An exoskeleton's battery box, about 3 kg, drops onto the back of the frame from above and must lift off again for charging. Design the piece on the box that engages the frame; 20 a year.

Datum: middle of the box's front face, x to the left, y up, z forward.
- Box: 200 x 120 mm face, 3 mm wall, with 4.5 mm holes at x = ±35, y = ±42.
- Frame: an upright T-slot from y = -8 to 52, open at both ends. It is 112.6 mm wide from the frame's back face at z = 0.3 up to z = 6, then 126.6 mm wide up to z = 11.3. Its top mouth flares to 131.6 mm.
- The box must come to rest at this height, on the slot's top edge, which is 150 mm wide.
- A 4 mm lock screw enters from the left at y = 36, z = 8.5. Its tip reaches x = 60.

The slot gives the cross-section: a neck 112 mm wide and 6 mm thick, then a head 126 mm wide and 5 mm thick. That leaves 0.3 mm of play on each side. The rail runs from y = -48 to 58, longer than the slot, because the box's screws stand 84 mm apart.

Above y = 52 the head widens to 142 mm. These shoulders land on the slot's top edge, 5 mm beyond its flared mouth on each side, and carry the battery. Reliefs in their corners let them sit flat. A 2 mm bevel on the lower front edge helps the rail find the slot.

A notch 3 mm deep and 9 mm high takes the lock screw's tip. It only has to stop the box from lifting, so it is loose in height. A 92 x 72 mm window removes metal that carries nothing.

The rail slides at every charge, so I choose 7075-T6. It is milled with head and neck cut from one zero, tapped M4 for the box, tumbled and clear-anodised.

The part in FreeCAD (millimetres):

```python
"""Battery rail. x across, y up, z forward from the box."""

import FreeCAD as App
import Part
from FreeCAD import Vector

ADAPTOR_Z = (92, 152)
RAIL_NECK = 112
RAIL_HEAD = 126
RAIL_STOP = 142
RAIL_NECK_T = 6
RAIL_T = 11
RAIL_Z = (-48, 58)
RAIL_LOCK_Z = 36
RAIL_NOTCH = (3, 9)
RAIL_LEAD_IN = 2
BOX_Z = 100
RAIL_SCREWS = (70, 84)


def corners(width, height):
    return [(u * width / 2, v * height / 2) for u in (-1, 1) for v in (-1, 1)]


def rounded_plate(x, y, width, height, r, z0, z1):
    """Plate centred on x, y with rounded corners, between two heights."""
    box = Part.makeBox(width, height, z1 - z0, Vector(x - width / 2, y - height / 2, z0))
    return box.makeFillet(r, [e for e in box.Edges if e.BoundBox.ZLength > 1])


def slot(x, y, length, width, z0, z1):
    """Slot along x, centred on x, y, between two heights."""
    r = width / 2
    u = length / 2 - r
    a, b = Vector(x - u, y - r, z0), Vector(x + u, y - r, z0)
    c, d = Vector(x + u, y + r, z0), Vector(x - u, y + r, z0)
    wire = Part.Wire([
        Part.LineSegment(a, b).toShape(),
        Part.Arc(b, Vector(x + length / 2, y, z0), c).toShape(),
        Part.LineSegment(c, d).toShape(),
        Part.Arc(d, Vector(x - length / 2, y, z0), a).toShape(),
    ])
    return Part.Face(wire).extrude(Vector(0, 0, z1 - z0))


def holes(points, d, z0, z1):
    """Cylinders at points, between two heights."""
    return [Part.makeCylinder(d / 2, z1 - z0, Vector(x, y, z0)) for x, y in points]


stop_z, head = ADAPTOR_Z[1] - BOX_Z, RAIL_HEAD / 2
mid_z, length = sum(RAIL_Z) / 2, RAIL_Z[1] - RAIL_Z[0]

rail = rounded_plate(0, mid_z, RAIL_HEAD, length, 4, RAIL_NECK_T, RAIL_T)
rail = rail.fuse(rounded_plate(0, (stop_z + RAIL_Z[1]) / 2, RAIL_STOP, RAIL_Z[1] - stop_z, 1.5,
                               RAIL_NECK_T, RAIL_T)).removeSplitter()
for x in (head, -head):  # corner reliefs
    rail = rail.cut(slot(x, stop_z - 2.5, 9, 5, RAIL_NECK_T, RAIL_T))
rail = rail.cut(rounded_plate(head, RAIL_LOCK_Z, 2 * RAIL_NOTCH[0], RAIL_NOTCH[1], 2.5,
                              RAIL_NECK_T, RAIL_T))
rail = rail.fuse(rounded_plate(0, mid_z, RAIL_NECK, length, 4, 0, RAIL_NECK_T)).removeSplitter()
rail = rail.cut(rounded_plate(0, 0, RAIL_NECK - 20, RAIL_SCREWS[1] - 12, 8, 0, RAIL_T))
for hole in holes(corners(*RAIL_SCREWS), 4, 0, RAIL_T):
    rail = rail.cut(hole)

# lead-in
lead_in = Part.Face(Part.makePolygon([
    Vector(-RAIL_STOP / 2, RAIL_Z[0] + y, RAIL_T + z)
    for y, z in ((RAIL_LEAD_IN, 0), (0, RAIL_LEAD_IN), (-RAIL_LEAD_IN, 0), (0, -RAIL_LEAD_IN), (RAIL_LEAD_IN, 0))
])).extrude(Vector(RAIL_STOP, 0, 0))
rail = rail.cut(lead_in)

result = rail.removeSplitter()
Part.show(result)
```
